This is the body of a four-way plug on a sensing rope. Its stop face is zero; plus is toward the mating half.

- It enters a bore 11.7 mm wide at the bottom, with a 1.7 mm keyway to 6.7 mm radius. The mating rim, 15.2 mm outside, stops at zero. An O-ring of 10.5 mm mean diameter must meet the nose at +11.8.
- Four 1.57 mm pins on a 3 mm radius, 90° apart with one in line with the keyway, reach in to +1.5.
- Each contact's spring body runs from -1.3 to +10.5, is 2.6 x 2.5 mm, and opens to 2.9 mm wide. Its solder barrel reaches back through the seal to -6.8.
- A loose ring with 13.3 mm bore lips, 2 mm thick, turns behind the stop and pulls with 310 N. A 12.35 mm bore keeper follows at -5.1.
- At the rear, a 9.8 x 3 mm soft seal, then resin, hold contacts and a knotted cord. A boot is moulded outside.

V-0 plastic; 20,000 a year.

The nose must separate four sprung contacts, while the rear passes 310 N from resin to the ring. V-0 PA6-GF30, moulded with a core from each end, does both.

The 11.5 mm nose has a raised rim 0.3 mm high to press the O-ring, and a 1.6 mm key. Each contact gets its own cavity, 3.3 x 2.8 mm at the front, so the leaves can open without touching the walls. A 0.8 mm entry wall with a countersunk 2.2 mm hole guides the pin.

The shoulder is 15.2 mm across and 2.5 mm thick: the mating rim stops on its front and the ring pulls on its back. A 13 mm journal carries the ring, and its end forms the keeper's step.

The rear cup narrows to about 9.3 mm, which squeezes the seal. Two windows key the resin. The wall left beside them is about 20.8 mm², so 310 N gives 15 MPa. Outside grooves hold the boot.

CAD program (CadQuery, mm):

```python
"""Socket housing."""

from math import radians, tan
import cadquery as cq

YELLOW = "#ffd92e plastic"
BLACK = "#2b2b2d plastic"
WIRES = [  # diameter, lay radius, groove and contact angle, finish
    (1.1, 2.45, 15, 90, YELLOW),  # 1: signal, 26 AWG copper
    (0.9, 2.3, 75, 180, BLACK),
    (0.9, 2.3, 255, 0, BLACK),  # 3: sensing
    (1.1, 2.45, 195, 270, YELLOW),  # 4: continuity, 26 AWG copper
]
CONTACT_R = 3
SHROUD_D = 15.2
NOSE_D = 11.5
NOSE_L = 11.8
KEY_W = 1.6
KEY_R = 6.6
PLAY = 0.2
DRAFT = 0.55
SLOPE = tan(radians(DRAFT))
CUP_REAR = -18.5
GROOVES, GROOVE_W, GROOVE_DEEP = (-11.6, -14.6), 1.4, 0.4  # outside, for the boot
WINDOW_W = 5  # two windows in the rear groove key the resin to the housing; tape shuts them until it has set
SHOULDER_T, FACE_D, FACE_DEEP, ENTRY_D, ENTRY_T, CENTRE_HOLE, NOTCH = 2.5, 9.4, 0.3, 2.2, 0.8, (1.4, 3), (1.2, 0.5)
JOURNAL_D, SOCKET_BARREL_D, SOCKET_CUP_D, SOCKET_FLOOR = 13, 12.2, 9.6, -1.3
CAVITY_W, CAVITY_IN, CAVITY_OUT = 3.3, (1.45, 1.25), (1.35, 0.7)  # reach from the pin's axis and corner radius, inward and outward
LIP_T = 2
RING_REAR = -SHOULDER_T - PLAY - LIP_T
KEEPER_AT = RING_REAR - 2 * PLAY
CONTACTS = [cq.Location((0, 0, 0), (0, 0, 1), angle - 90) * cq.Location((0, CONTACT_R, 0)) for *_, angle, _ in WIRES]


def turned(corners):
    """Revolves an outline of (diameter, z) about Z."""
    return cq.Workplane("XZ").polyline([(d / 2, z) for d, z in corners]).close().revolve(360, (0, 0, 0), (0, 1, 0))


def grooved(d):
    """Corners of a barrel's grooves and rim, going back."""
    root = d - 2 * GROOVE_DEEP
    return [c for z in GROOVES for c in ((d, z + 0.3), (root, z), (root, z - GROOVE_W), (d, z - GROOVE_W - 0.1))] + [(d, CUP_REAR + 0.4), (d - 0.6, CUP_REAR)]


def cup(d, floor):
    """Corners of a cup's inside, from its rim to the middle of its floor."""
    return [(d, CUP_REAR), (d - 2 * SLOPE * (floor - CUP_REAR), floor), (0, floor)]


def windows(barrel_d):
    """The room that the two windows take, across the cup along Y."""
    plane = cq.Workplane("XY", origin=(0, 0, GROOVES[-1]))
    barrel = plane.circle(barrel_d / 2 - GROOVE_DEEP).extrude(-GROOVE_W)
    return plane.rect(WINDOW_W, barrel_d).extrude(-GROOVE_W).intersect(barrel)


def cavity(grow=0):
    """Section of a contact's cavity, grown all round by the draft."""
    return (
        cq.Sketch()
        .push([(0, (CAVITY_OUT[0] - CAVITY_IN[0]) / 2)])
        .rect(CAVITY_W + 2 * grow, CAVITY_IN[0] + CAVITY_OUT[0] + 2 * grow)
        .reset()
        .vertices("<Y")
        .fillet(CAVITY_IN[1] + grow)
        .reset()
        .vertices(">Y")
        .fillet(CAVITY_OUT[1] + grow)
        .reset()
    )


face = NOSE_L - FACE_DEEP
housing = turned([
    (0, face), (FACE_D - 0.4, face), (FACE_D, NOSE_L), (NOSE_D, NOSE_L), (NOSE_D, 0),  # nose, with a rim for the O-ring
    (SHROUD_D, -0.05), (SHROUD_D, -SHOULDER_T + 0.05),  # shoulder: the shroud bottoms on it, the ring pulls behind it
    (JOURNAL_D, -SHOULDER_T), (JOURNAL_D, KEEPER_AT),  # journal: the keeper stands against its end
    (SOCKET_BARREL_D, KEEPER_AT), *grooved(SOCKET_BARREL_D), *cup(SOCKET_CUP_D, SOCKET_FLOOR),
])
housing = housing.faces(">Z").edges(cq.selectors.RadiusNthSelector(-1)).fillet(0.3)
housing = housing.cut(windows(SOCKET_BARREL_D))

key = (
    cq.Workplane("YZ")
    .polyline([(NOSE_D / 2 - 0.5, -1), (KEY_R, -1), (KEY_R, NOSE_L - 1.2), (NOSE_D / 2 - 0.5, NOSE_L - 0.3)])
    .close()
    .extrude(KEY_W / 2, both=True)
)
housing = housing.union(key)

depth = face - ENTRY_T - SOCKET_FLOOR
room = (
    cq.Workplane("XY", origin=(0, 0, SOCKET_FLOOR))
    .placeSketch(cavity(SLOPE * depth), cavity().moved(cq.Location((0, 0, depth))))
    .loft(ruled=True)
)
for contact in CONTACTS:
    housing = housing.cut(room.val().moved(contact))

front = cq.Workplane("XY", origin=(0, 0, face))
housing = housing.copyWorkplane(front).pushPoints([(0, 0)]).hole(*CENTRE_HOLE)
housing = housing.copyWorkplane(front).pushPoints(CONTACTS).cskHole(ENTRY_D, ENTRY_D + 0.4, 60, ENTRY_T)

notch = (  # index notch
    cq.Workplane("XY")
    .box(NOTCH[0], *NOTCH, centered=(False, True, False))
    .translate((FACE_D / 2 - 0.3 - NOTCH[0], 0, face - NOTCH[1]))
    .rotate((0, 0, 0), (0, 0, 1), 225)
)
result = housing.cut(notch)
```
